An unmanned aeroplane's wing comes apart at the centre for transport. One part must join the two spar tubes and carry the bending between them. The tubes are 7075-T6 aluminium, 24 mm outside and 21.4 mm inside, with a section modulus of 499 mm³. They begin 1.5 mm either side of the centreline, rise outward at 1.7° each, and are free inside for over a metre. In a 3.8 g manoeuvre the bending moment is 245 N m at the centre, 212 N m at 150 mm out and 166 N m at 300 mm out. The part stays fixed in one wing half and must slide into the other by hand, again and again, outdoors. It should be light. Twenty are needed a year.

The spar tubes set the outside size. At 21 mm the joiner has 0.2 mm of play all round and slides by hand. With a 3 mm wall its section modulus is 673 mm³, so 245 N m gives 364 MPa. 7075-T6 tube, which yields near 500 MPa, carries that. A solid bar would weigh about 580 g instead of 290 g, for only 35 per cent more strength.

The length protects the spar tube, which is alone beyond the joiner's end. With 150 mm in each side it would see 212 N m, or 424 MPa. With 300 mm it sees 332 MPa.

The tube is bent at its middle by 3.4° in all, on a 300 mm radius. The curve runs about 9 mm to each side, so a little of it enters the spar tubes, but it strays less than 0.1 mm from straight there and the play absorbs it. Chamfers of 0.5 mm guide the ends in.

The part in CadQuery (millimetres):

```python
"""Wing joiner."""

import math
import cadquery as cq


def sin(a):
    return math.sin(math.radians(a))


def cos(a):
    return math.cos(math.radians(a))


LEAD_IN = 0.5
DIHEDRAL = 1.7
JOINER_D, JOINER_WALL, JOINER_REACH, JOINER_BEND = 21, 3, 300, 300


def kink(half):
    return [(s * half * cos(DIHEDRAL), abs(s) * half * sin(DIHEDRAL)) for s in (-1, 1)]


d = JOINER_D
wall = JOINER_WALL
half = JOINER_REACH
radius = JOINER_BEND

start, end = kink(half)
# The bend is tangent to both arms at this distance from the kink
bend_start, bend_end = kink(radius * math.tan(math.radians(DIHEDRAL)))

path = (
    cq.Workplane("XZ")
    .moveTo(*start)
    .lineTo(*bend_start)
    .threePointArc((0, radius / cos(DIHEDRAL) - radius), bend_end)
    .lineTo(*end)
)

end_plane = cq.Plane(
    origin=(start[0], 0, start[1]),
    xDir=(0, 1, 0),
    normal=(cos(DIHEDRAL), 0, -sin(DIHEDRAL)),
)

bar = (
    cq.Workplane(end_plane)
    .circle(d / 2)
    .circle(d / 2 - wall)
    .sweep(path)
    .faces("%PLANE")
    .edges(cq.selectors.RadiusNthSelector(-1))
    .chamfer(LEAD_IN)
)

result = bar
```
